- Joins a bought swivel castor to the end of a robot's rocking wheel arm.
- Datum: the castor's swivel axis; y points along the arm, toward its pivot.
- Castor below: plate 135 mm across the arm and 110 mm along it, 8 mm thick, four 11 mm holes at 105 x 80 mm. Its screws go in from below.
- Arm above: a 20 mm thick upright S355 plate, centred on x 0. Its flat underside runs from y −8 to y 100, where it steps down 25 mm.
- Load: 3.5 kN upward over floor gaps, acting up to 35 mm off the swivel axis in any direction.
- Zinc-plated together with the arm.
- Yearly need: 800.

The castor must hang from a narrow upright plate, so the pad has to spread its load sideways. It is 12 mm S355, laser-cut and welded under the arm.

The main field is 140 x 120 mm and backs the whole castor plate. From there it tapers to 50 mm wide at y 100, where its end meets the arm's step. That gives 108 mm of seam on each side of the arm, and one across the end.

The four holes are tapped M10 through the full 12 mm, so the screws need no nuts beside the arm.

With the load 35 mm to one side, the screws there take 3.5 kN × (0.5 + 35/105) = 2.9 kN, 42.5 mm from the arm's face. Over the 108 mm seam that is 124 N m / 2592 mm³ = 48 MPa on average. But the screws centre on y 0, 46 mm ahead of the seam's middle, so the seam's front end takes about 1 + 6 × 46/108 = 3.56 times as much: 170 MPa. Worst is a load 27 mm to the side and 22 mm ahead: the screws on that side take 2.65 kN, centred 60.5 mm ahead of the seam's middle, which makes 43.4 MPa × (1 + 6 × 60.5/108) = 190 MPa, just over half of the 355 MPa at which S355 yields.

CAD program (CadQuery, mm):

```python
"""Front castor pad."""

import cadquery as cq

CASTOR_HOLES = (105, 80)
CASTOR_PAD_W, CASTOR_PAD_T, CASTOR_PAD_OUT, CASTOR_PAD_IN = 140, 12, 60, 100

half = CASTOR_PAD_W / 2

pad = (
    cq.Workplane("XY")
    .polyline([
        (half, -CASTOR_PAD_OUT),
        (half, CASTOR_PAD_OUT),
        (25, CASTOR_PAD_IN),
        (-25, CASTOR_PAD_IN),
        (-half, CASTOR_PAD_OUT),
        (-half, -CASTOR_PAD_OUT),
    ])
    .close()
    .extrude(CASTOR_PAD_T)
    .edges("|Z and >Y").fillet(10)
    .edges("|Z and (<X or >X)").fillet(15)
    .faces(">Z").workplane(origin=(0, 0, 0))
    .rarray(*CASTOR_HOLES, 2, 2)
    .hole(10)
)

result = pad
```
